The hand holds a charging plug here, with 200 N of downward load or cable pull at worst, in rain and frost. Counted from the end of the handle's neck, the neck has an M42 x 1.5 thread from 5 to 12 mm ahead, a blind hole for a 2.9 mm lock screw at each side 14 mm ahead, and an O-ring of 2 mm cord on a 35.6 mm seat at its tip. The neck springs from a shoulder of the handle, 50 mm across and 19.3 mm ahead. A cable clamp with a 38.2 mm flange, 2.5 mm thick, has to be trapped against the neck; the rest of it is 34.9 mm across and ends 15.5 mm behind. At the back a 17 mm cable leaves through a rubber bush, 11 mm long and tapering from 24 to 27.4 mm, which an M32 x 1.5 nut squeezes. 50,000 a year.

This piece closes the housing, so one moulding holds the clamp, seals the neck and seats the cable bush. A shoulder 2.5 mm behind the neck's end traps the flange. Ahead of it, a smooth 38.6 mm land leaves 1.5 mm for the 2 mm O-ring cord, a 25% squeeze.

The outside falls from 50 to 39 mm, and twelve flutes that deepen towards the cable give wet hands a hold. A 3 mm wall closes the rear except for an 18.2 mm cable hole, and it is also the floor that the bush is pressed against. The tapered seat behind it carries the M32 thread outside.

Counterbored holes at the sides let the lock screws through, so the thread cannot be undone by hand. The moulded thread must be timed for the holes to meet. Glass-filled nylon makes both threads strong enough, with an unscrewing core for the inner one.

CAD program (CadQuery, mm):

```python
"""Grip. Screws on to the neck until the holes for the lock screws meet, traps the clamp's flange and seats the cable seal"""

import cadquery as cq

PLAY = 0.2
LEAD_IN = 0.5
EDGE = 0.3
SEAL_GROOVE_W = 2.8
HEAD_H = 2.4
CLEAR_HOLE = 3.4
COUNTERBORE = 6.2
WALL = 3
NECK_D = 42
NECK_LENGTH = 19
THREAD_Z = -12
THREAD_START = -5
LOCK_Z = -14
LOCK_R = 22.5
GRIP_R, GRIP_WAIST_R, GRIP_END_R, GRIP_END_Z, FLUTES, FLUTE_R, FLUTE_DEPTH = 25, 23.2, 19.5, 42, 12, 4, 0.8
CABLE_D = 17
CABLE_HOLE_R = CABLE_D / 2 + 0.6
FLANGE_R = 19.1
FLANGE_T = 2.5
LEDGE_R = 17.9
GLAND_D = 32
GLAND_LENGTH = 11
SEAT_R = 13.2
SEAT_TAPER = 1.2
NECK_R = NECK_D / 2
LAND_R = FLANGE_R + PLAY
GLAND_Z = GRIP_END_Z + GLAND_LENGTH
GRIP_BORE = [(NECK_R + PLAY, -NECK_LENGTH), (NECK_R, THREAD_Z), (NECK_R, THREAD_START), (LAND_R, LEAD_IN - SEAL_GROOVE_W), (LAND_R, FLANGE_T),
             (LEDGE_R, FLANGE_T), (LEDGE_R - EDGE, GRIP_END_Z / 2), (GRIP_END_R - WALL - 1, GRIP_END_Z - WALL), (CABLE_HOLE_R, GRIP_END_Z - WALL)]

grip = (
    cq.Workplane("XZ")
    .polyline([(GRIP_R, -NECK_LENGTH), *GRIP_BORE, (CABLE_HOLE_R, GRIP_END_Z), (SEAT_R - SEAT_TAPER, GRIP_END_Z), (SEAT_R, GLAND_Z),
               (GLAND_D / 2, GLAND_Z), (GLAND_D / 2, GRIP_END_Z), (GRIP_END_R, GRIP_END_Z)])
    .spline([(GRIP_WAIST_R, FLANGE_T), (GRIP_R, -NECK_LENGTH)], includeCurrent=True)
    .close()
    .revolve(360, (0, 0, 0), (0, 1, 0))
)

# finger flutes
flute_low = GRIP_WAIST_R + FLUTE_DEPTH + FLUTE_R - 0.5
flute_high = GRIP_END_R - FLUTE_DEPTH + FLUTE_R - 0.5
flute = (
    cq.Workplane("XY", origin=(flute_low, 0, FLANGE_T))
    .circle(FLUTE_R)
    .workplane(offset=GRIP_END_Z + 1 - FLANGE_T)
    .center(flute_high - flute_low, 0)
    .circle(FLUTE_R)
    .loft(combine=True)
)
flutes = (
    cq.Workplane("XY")
    .polarArray(0, 180 / FLUTES, 360, FLUTES)
    .eachpoint(lambda loc: flute.val().moved(loc))
)
grip = grip.cut(flutes)

lock_origin = (LOCK_R, 0, LOCK_Z)
lock_screw = (
    cq.Workplane("YZ", origin=lock_origin)
    .circle(COUNTERBORE / 2)
    .extrude(2 * HEAD_H)
    .union(cq.Workplane("YZ", origin=lock_origin).circle(CLEAR_HOLE / 2).extrude(HEAD_H, both=True))
)
grip = grip.cut(lock_screw).cut(lock_screw.rotate((0, 0, 0), (0, 0, 1), 180))

result = grip
```
